At both ends of each of a motor's twelve stator segments, the iron must step back so that a moulded insulator's skirt, 0.8 thick and 2.9 deep, lies flush with the tooth. Radii are from the shaft axis: the main sheets, 0.5 thick, have a tooth 11 wide, a yoke that starts at 53, a bore of 69 and an outside of 122.09, and the insulator has a 6 × 2 peg at 56. Neighbouring segments hook together at 58.2 and are welded along their outer seams, a 3 mm locating pin in the housing enters the back of one tooth to radius 59, at 15° to the tooth's centre line, which the pin's axis crosses at radius 61.8, so that the middle of its tip lies 0.7 to one side of it, and 2,880,000 sheets are needed a year.

These sheets carry flux like the rest of the stack, so they are the same 0.5 mm M400-50A, stamped and bonded into the segment. Six at each end make 3.0 mm, enough for the 2.9 mm skirt.

The tooth is 11 − 2 × (0.8 + 0.05) = 9.3 mm wide, and the yoke starts at 53.85 mm, so the skirt has 0.05 mm of play. The tooth runs straight to the bore without a shoe, because the skirt fills that place too.

Everything outside the slot matches the main sheets. A round 2.6 mm tongue stands with its centre 0.8 mm past the seam and hooks into a socket with 0.03 mm of play all round. Notches of 0.5 mm radius leave room for the weld. A 6.2 × 2.2 mm slot takes the insulator's peg, and a groove in the back takes the pin.

The part in CadQuery (millimetres):

```python
"""End lamination."""

import math
import cadquery as cq

PIN_AT, PIN_TIP_Y = (-16, 83), 57  # x and z of the pin that keys the stator, and y of its tip, in the motor: z runs along the shaft, the pin along y, and the first tooth stands at 105 degrees from x
PIN_D = 3
PIN_L = 8
PIN_PLAY = 0.1
STATOR_D, STATOR_BORE = 122, 69
STATOR_GRIP = 0.09  # shrunk into a K6 bore: 0.09 to 0.11, which lasts to about 100 C; beyond that the ring holds by its welds, and the torque by its pin
SEAM_R = 0.5  # room for the laser weld along each joint of the segments
LAMINATION_T = 0.5
TEETH = 12
TOOTH_W, YOKE_AT = 11, 53
SLOT_R = 0.6
TONGUE_AT, TONGUE_D, TONGUE_OUT, TONGUE_PLAY = 58.2, 2.6, 0.8, 0.03  # its centre stands past the seam, so that it hooks into the next segment
PEG_AT = 56
PEG_L = 6
PEG_W = 2
PEG_PLAY = 0.2
SKIRT_T = 0.8
SKIRT_PLAY = 0.05


def lean(depth, degrees):
    return depth * math.tan(math.radians(degrees))


def polar(radius, degrees):
    return radius * math.cos(math.radians(degrees)), radius * math.sin(math.radians(degrees))


TOOTH_ANGLES = [90 + 360 / TEETH * (k + 0.5) for k in range(TEETH)]

room = SKIRT_T + SKIRT_PLAY
half = 180 / TEETH
hook = math.degrees(TONGUE_OUT / TONGUE_AT)
flank, yoke = TOOTH_W / 2 - room, YOKE_AT + room
outer_r, bore_r = (STATOR_D + STATOR_GRIP) / 2, STATOR_BORE / 2
tip = math.sqrt(bore_r**2 - flank**2)

# a twelfth of the stator
lamination = (
    cq.Workplane("XY")
    .moveTo(tip, -flank)
    .lineTo(yoke, -flank)
    .lineTo(yoke, -lean(yoke, half))
    .lineTo(*polar(outer_r, -half))
    .threePointArc((outer_r, 0), polar(outer_r, half))
    .lineTo(yoke, lean(yoke, half))
    .lineTo(yoke, flank)
    .lineTo(tip, flank)
    .threePointArc((bore_r, 0), (tip, -flank))
    .close()
    .extrude(LAMINATION_T)
)
lamination = (
    lamination.edges("|Z")
    .edges(cq.selectors.BoxSelector((yoke - 1, -flank - 1, -1), (yoke + 1, flank + 1, 1)))
    .fillet(SLOT_R + room)
)
lamination = lamination.edges("|Z").edges("<X").fillet(0.3)

tongue = cq.Workplane("XY").moveTo(*polar(TONGUE_AT, hook + half)).circle(TONGUE_D / 2).extrude(LAMINATION_T)
notch = (
    cq.Workplane("XY")
    .moveTo(*polar(TONGUE_AT, hook - half))
    .circle(TONGUE_D / 2 + TONGUE_PLAY)
    .extrude(LAMINATION_T)
)
seams = (
    cq.Workplane("XY")
    .pushPoints([polar(STATOR_D / 2, way * half) for way in (-1, 1)])
    .circle(SEAM_R)
    .extrude(LAMINATION_T)
)
peg_slot = (
    cq.Workplane("XY")
    .moveTo(PEG_AT, 0)
    .slot2D(PEG_L + PEG_PLAY, PEG_W + PEG_PLAY, 90)
    .extrude(LAMINATION_T)
)
# groove in the back: the winder's chuck holds it there, and on the first tooth it takes the housing's pin
groove = (
    cq.Workplane("XY")
    .moveTo(PIN_AT[0], PIN_TIP_Y - PIN_PLAY + PIN_L / 2)
    .rect(PIN_D + PIN_PLAY, PIN_L)
    .extrude(LAMINATION_T)
    .edges("|Z")
    .fillet(0.3)
    .rotate((0, 0, 0), (0, 0, 1), -TOOTH_ANGLES[0])
)

result = lamination.union(tongue).cut(notch).cut(seams).cut(peg_slot).cut(groove)
```
